Three sawn rod ends on a laser engraver's camera mast need covering, which makes 60,000 pieces a year. Each rod is an aluminium section of 20 × 15 mm with 1.2 mm corner radii, open inside. Its end has two M2.5 threads, 7 mm deep, placed 4 mm either side of the long centreline and 2 mm off the middle along it. A clamping block with only about 0.4 mm of play must still slide off over the covered end, so neither the cover nor its screws may stand out at the sides, and hands should find no sharp edge or screw head on the end face. The part carries no load beyond knocks in a dry room.

With no load and 60,000 a year, a moulded ABS plate is enough. Its outline repeats the rod's, 20 × 15 mm with 1.2 mm corners, so the clamping block passes over it as it does over the rod.

I make it 2 mm thick. That is just enough to sink an M2.5 countersunk head, which is 1.55 mm high, and to leave some plastic beneath it. The two recesses are 5.7 mm across at the face and narrow to 2.9 mm holes, which leave the screws a little freedom to find their threads.

The plate has no ribs or pegs, because the two screws already locate it. An even wall also fills and cools evenly. The holes sit 2 mm off the middle, so the cap fits flush only one way round, and a fitter sees at once if it is reversed.

The edge round the outer face has a 0.4 mm radius, because hands will find it and a square one would be sharp. The recesses come within 0.65 mm of the long sides, so 0.25 mm of flat face remains beside them.

CAD program (OpenSCAD, mm):

```openscad
// Rod cap.

$fn = 96;
eps = 0.01;

CLEAR = [[2, 2.4], [2.5, 2.9], [3, 3.4], [4, 4.5], [5, 5.5]];  // ISO 273 medium
ROD = [20, 15];
ROD_R = 1.2;
CAP_T = 2;
CAP_EDGE_R = 0.4;  // for hands; the recesses leave 0.65 beside them
CAP_SCREWS = [[2, -4], [2, 4]];

// A countersunk clearance hole that goes down from z = 0.
module sunk(m, d, depth) {
    r = lookup(m, CLEAR) / 2;
    rotate_extrude()
        polygon([
            [0, eps], [d / 2, eps], [d / 2, 0], [r, r - d / 2],
            [r, -depth - eps], [0, -depth - eps]
        ]);
}

// A round post with its top edge filleted.
module corner(r, h, edge_r) {
    rotate_extrude()
        polygon(concat(
            [[0, 0], [r, 0]],
            [for (a = [0:5:90])
                [r - edge_r + edge_r * cos(a), h - edge_r + edge_r * sin(a)]],
            [[0, h]]
        ));
}

CAP_SINK_D = 5.7;

difference() {
    hull()
        for (x = [-1, 1], y = [-1, 1])
            translate([x * (ROD[0] / 2 - ROD_R), y * (ROD[1] / 2 - ROD_R), 0])
                corner(ROD_R, CAP_T, CAP_EDGE_R);
    for (p = CAP_SCREWS)
        translate([p[0], p[1], CAP_T])
            sunk(2.5, CAP_SINK_D, CAP_T);
}
```
